A robot's cable sockets sit at floor level under an arched cover of 3 mm steel sheet, and this part closes the cover's front end against boots and falling concrete. Inside, the arch is 458 mm wide and 197 mm high from the floor, with top corners of 25 mm radius. Three cables run straight out through the front, 134 mm above the floor, at the middle and 90 mm to either side; an air hose and a thin cable also leave on the floor near the middle. The cover must come off with all of them still connected. It stands in wet grit, and 300 are needed a year.

The front has to fill the arch and still let five lines through, so it is a flat plate with a doorway. I cut it by laser from S235 sheet, 3 mm thick like the cover, so that the two weld together evenly. Its outline is 458 × 197 mm with 25 mm top corners, to follow the arch.

The doorway is 300 mm wide and 165 mm high. That leaves 60 mm beside the outer cables' axes and 31 mm above them. It is open at the floor, so the cover lifts away over connected cables. A 32 mm bridge and two 79 mm legs remain, which tie the arch's sides together. The doorway's upper corners also have a 25 mm radius.

The doorway alone wouldn't keep boots out. It takes 55% of the front, and a boot some 110 mm wide would fit in under the cables and reach the plugs. So a removable strip of 5 mm steel, 360 × 90 mm, crosses it on the outside, from 20 to 110 mm above the floor. The air hose and the thin cable pass below the strip and the three cables above it. The gap above is 55 mm high, and the cables divide it every 90 mm, which is too narrow for the boot. The strip is unscrewed and drawn out sideways before the cover comes off.

Each leg has two 8 mm holes for the strip, 15 mm from the doorway and 40 and 90 mm above the floor. They take the collars of M6 weld nuts, which sit on the inside. The strip is a part of its own, and I ask the cover's designer to add it, with four 6.6 mm holes at 330 × 50 mm and four M6 × 16 hexagon screws.

Hands and cables pass these edges, and the sheet is too large to tumble. A brush breaks both sides by 0.3 mm before painting. The nuts are welded on after the brush, and their threads are plugged against the paint.

The part in build123d (millimetres):

```python
"""Guard front, drawn lying flat: y is the height above the floor."""

import math
from build123d import *

SHEET_EDGE = 0.3  # what the deburring brush takes off the edges of sheet that is too large to tumble
GUARD_WIDTH = 464
GUARD_H = 200
GUARD_T = 3
GUARD_R = 25
GUARD_DOOR = (300, 165)
NUT_COLLAR = 8  # of the M6 weld nuts, which sit on the inside, at z = 0
STRIP_HOLES = tuple((x, y) for x in (-165, 165) for y in (40, 90))  # for the removable strip that keeps boots out of the door


def brush_edges(builder, thickness):
    """Breaks both edges of a sheet's cut outline."""
    cut = [face for face in builder.faces() if any(math.isclose(edge.length, thickness, abs_tol=0.01) for edge in face.edges())]
    chamfer([edge for face in cut for edge in face.edges() if not math.isclose(edge.length, thickness, abs_tol=0.01)], SHEET_EDGE)


def guard_front_outline():
    with BuildSketch(mode=Mode.PRIVATE) as blank:
        Rectangle(GUARD_WIDTH - 2 * GUARD_T, GUARD_H - GUARD_T, align=(Align.CENTER, Align.MIN))
        Rectangle(*GUARD_DOOR, align=(Align.CENTER, Align.MIN), mode=Mode.SUBTRACT)
        fillet(blank.vertices().filter_by_position(Axis.Y, 1, GUARD_H), GUARD_R)
        with Locations(*STRIP_HOLES):
            Circle(NUT_COLLAR / 2, mode=Mode.SUBTRACT)
    return blank.sketch


with BuildPart() as front:
    extrude(guard_front_outline(), GUARD_T)
    brush_edges(front, GUARD_T)

result = front.part
```
